- Covers the sloping opening of a servo motor's terminal box and gives the leads' slack some room.
- Datum: the point of the box's sealing face above the middle of the box's foot. The face rises rearward at 39°; s runs up the slope, y across.
- Sealing face: s from -45 to 47.5, 70 wide. Two M3 threads, 8 deep, at s = 2.5, y = ±31.3.
- Foam gasket between: 1.5 thick when free, to be held at 1. Its opening is 76 x 50, centred at s = -0.5. Round each screw it has a notch 5.6 wide, from its side edge in to y = ±28.5.
- The slack needs 25 mm above the face from s = -10 to 0, over a width of 40.
- The datum is 38.6 above the box's foot; nothing may stand more than 95 above that foot.
- Hose water, knocks in transport.
- 3,000 a year.

A hood on a flat rim does this job. The rim is 2.5 mm thick and follows the sealing face. The hood is 55 mm wide outside, with 2.5 mm walls, so its hollow matches the gasket's 50 mm opening.

It rises steeply at the front and runs nearly level to the rear, which gives over 30 mm of inside height where the leads' slack lies. Its top stays about 70 mm above the foot, well within the room.

I die-cast it in A380: thin, stiff against knocks and accurate enough to need only its two holes drilled. The hood's walls lean inward for the die.

Round each screw a 1 mm stop stands on the underside. It meets the box when the gasket is down to 1 mm, so a hard-turned screw neither crushes the foam nor bends the rim.

The part in CadQuery (millimetres):

```python
"""Box lid. x runs up the slope, y across and z square to the slope; z = 0 is the lid's underside, 1 mm above the datum on the box's sealing face."""

import math
import cadquery as cq

DRAFT_OUT, DRAFT_IN = 1.2, 3
CLEAR = {3: 3.4, 4: 4.5, 5: 5.5, 6: 6.6, 8: 9}
GASKET_GAP = 1
BOX = 70
SPLIT_ANGLE, SPLIT_Z, SPLIT_END = 39, 38.6, 47.5
LID_SCREW_S = 2.5
LID_SCREW_Y = 31.3
HOOD_W, HOOD_FRONT, HOOD_BREAK, HOOD_TOP = 55, -33.5, ((-33.5, 56.5), (-19, 68)), 69.5
HOOD_WALL, LID_FLANGE_T, LID_STOP_D = 2.5, 2.5, 5.4
SPLIT = cq.Plane(
    origin=(0, 0, SPLIT_Z),
    xDir=(math.cos(math.radians(SPLIT_ANGLE)), 0, math.sin(math.radians(SPLIT_ANGLE))),
    normal=(-math.sin(math.radians(SPLIT_ANGLE)), 0, math.cos(math.radians(SPLIT_ANGLE))),
)


def tan(degrees):
    return math.tan(math.radians(degrees))


LID_SCREWS = [(LID_SCREW_S, side * LID_SCREW_Y) for side in (-1, 1)]


def boss(d, base, top, angle):
    """A drafted round boss or core pin, d across at its top."""
    return (
        cq.Workplane("XZ")
        .polyline([(0, base), (d / 2 + abs(top - base) * tan(angle), base), (d / 2, top), (0, top)])
        .close()
        .revolve(360, (0, 0, 0), (0, 1, 0))
    )


def on_slope(x, z):
    """A point of the box's side view, along and above the lid's underside."""
    p = SPLIT.toLocalCoords(cq.Vector(x, 0, z))
    return p.x, p.z - GASKET_GAP


def hood(wall):
    """The lid's roof, or with a wall the room under it; z is square to the slope."""
    (x0, z0), (x1, z1) = HOOD_BREAK
    profile = (
        cq.Workplane("XZ")
        .polyline([on_slope(HOOD_FRONT, -5), on_slope(x0, z0), on_slope(x1, z1), on_slope(BOX, HOOD_TOP + 1)])
        .close()
    )
    if wall:
        profile = profile.offset2D(-wall)
    roof = (
        profile.extrude(HOOD_W, both=True)
        .edges("|Y")
        .filter(lambda e: e.Center().z > 20)
        .fillet(3.5 - wall)
    )
    w, high = HOOD_W / 2 - wall, BOX / 2 + 5
    end = SPLIT_END - 1 - 3 * wall
    beyond = (
        cq.Workplane("XZ")
        .polyline([(end, 0), (BOX, 0), (BOX, high), (end - high * tan(DRAFT_IN), high)])
        .close()
        .extrude(BOX, both=True)
    )
    sides = (
        cq.Workplane("YZ")
        .polyline([(-w, 0), (w, 0), (w - high * tan(DRAFT_OUT), high), (-w + high * tan(DRAFT_OUT), high)])
        .close()
        .extrude(BOX, both=True)
    )
    return (
        roof.cut(beyond)
        .intersect(sides)
        .edges()
        .filter(lambda e: abs(e.Center().y) > w - 2 and e.Center().z > 3 and e.Center().x < end - 2)
        .fillet(1)
    )


def flange_outline(a, b, y):
    """The flange's rounded outline, from a to b along the slope and y to each side."""
    return cq.Sketch().polygon([(a, -y), (b, -y), (b, y), (a, y), (a, -y)]).vertices().fillet(1.5)


def box_lid_casting():
    toe = (-BOX / 2 + GASKET_GAP * math.sin(math.radians(SPLIT_ANGLE))) / math.cos(math.radians(SPLIT_ANGLE))
    end, w = SPLIT_END - 0.3, BOX / 2 - 0.2
    slant = LID_FLANGE_T * tan(DRAFT_IN)
    under = flange_outline(toe, end, w)
    upper = flange_outline(toe + LID_FLANGE_T * tan(SPLIT_ANGLE), end - slant, w - slant)
    casting = (
        cq.Workplane("XY")
        .placeSketch(under, upper.moved(cq.Location(cq.Vector(0, 0, LID_FLANGE_T))))
        .loft(ruled=True)
        .union(hood(0))
        .cut(hood(HOOD_WALL))
    )
    stop = boss(LID_STOP_D, 0.1, -GASKET_GAP, DRAFT_IN)
    for s, y in LID_SCREWS:
        casting = casting.union(stop.translate((s, y, 0)))
    return casting


lid = (
    box_lid_casting()
    .copyWorkplane(cq.Workplane("XY", origin=(0, 0, LID_FLANGE_T)))
    .pushPoints(LID_SCREWS)
    .hole(CLEAR[3], 2 * LID_FLANGE_T)
)

result = lid
```
